Oil has to get from a pump to a valve block on top of the tank: 22 l/min, with the relief valve set at 210 bar.

Both ends have cutting-ring unions for 16 mm pipe. The pump's union is part of a flange, which four screws hold on the pump's flat top. Take the pipe's seat in the pump's union as zero; that union faces straight up. The seat in the other union lies 273 mm forward and 118 mm up, and the pipe enters it horizontally, heading forward. Each union grips 13 mm of straight pipe.

The tank's rear edge is 144 mm forward and 43 mm up, and the line must pass over it. The pump set shakes a little, and the line must come off for service. We build 300 machines a year, with one such line in each.

One bend joins the two directions, so the line is a single piece of seamless tube with no joint between the unions. It rises, turns through 90° on a 40 mm radius and runs forward. That leaves 78 mm straight at the pump and 233 mm at the block, far more than the unions grip, and the pipe passes 67 mm above the tank. Neither end can leave its union while the other is held, so for service the nut at the block is undone and the pump's flange unscrewed, and pipe and flange slide back together by 13 mm.

With a 2 mm wall the bore is 12 mm, and 22 l/min flows at 3.2 m/s. At 210 bar the inner skin sees 21 × (8² + 6²) / (8² - 6²) = 75 N/mm², about a third of the yield strength of S235. The tube is flushed after bending, so that no scale reaches the valves, and painted outside with its ends masked, because the cutting rings must bite on bare steel.

CAD program (FreeCAD, mm):

```python
"""Pump pipe."""

import math

import FreeCAD as App
import Part
from FreeCAD import Vector

TANK_REAR = -900
TANK_TOP = 1890
PUMP_Z = 1758
MOTOR_PAD_T = 20
PUMP_Y = TANK_REAR - MOTOR_PAD_T - 132
PUMP_HALF = 44
BLOCK_AT = (-95, -750, TANK_TOP)
P_GALLERY_Z = 75
PIPE_D = 16
PIPE_WALL = 2
PIPE_R = 40
FITTING_SEAT = 29


def bent_tube(points, d, wall, radius):
    """Sweeps a tube, or a rod if wall is 0, along points with bends of one radius."""
    points = [Vector(*p) for p in points]
    edges = []
    start = points[0]
    for before, corner, after in zip(points, points[1:], points[2:]):
        back = (before - corner).normalize()
        ahead = (after - corner).normalize()
        half = back.getAngle(ahead) / 2
        setback = radius / math.tan(half)
        bend_start = corner + back * setback
        bend_end = corner + ahead * setback
        bend_mid = corner + (back + ahead).normalize() * (radius / math.sin(half) - radius)
        edges.append(Part.LineSegment(start, bend_start).toShape())
        edges.append(Part.Arc(bend_start, bend_mid, bend_end).toShape())
        start = bend_end
    edges.append(Part.LineSegment(start, points[-1]).toShape())
    path = Part.Wire(edges)

    def rod(r):
        section = Part.Wire([Part.makeCircle(r, points[0], points[1] - points[0])])
        return path.makePipeShell([section], True, False)

    tube = rod(d / 2)
    if wall:
        tube = tube.cut(rod(d / 2 - wall))
    return tube


def pump_line():
    """From the pump's outlet over the tank's edge to the valve block."""
    rise = TANK_TOP + P_GALLERY_Z - (PUMP_Z + PUMP_HALF + 45)
    return [(0, 0, 0), (0, 0, rise), (0, BLOCK_AT[1] - FITTING_SEAT - PUMP_Y, rise)], PIPE_D, PIPE_WALL, PIPE_R


pipe = bent_tube(*pump_line())

result = pipe
Part.show(result)
```
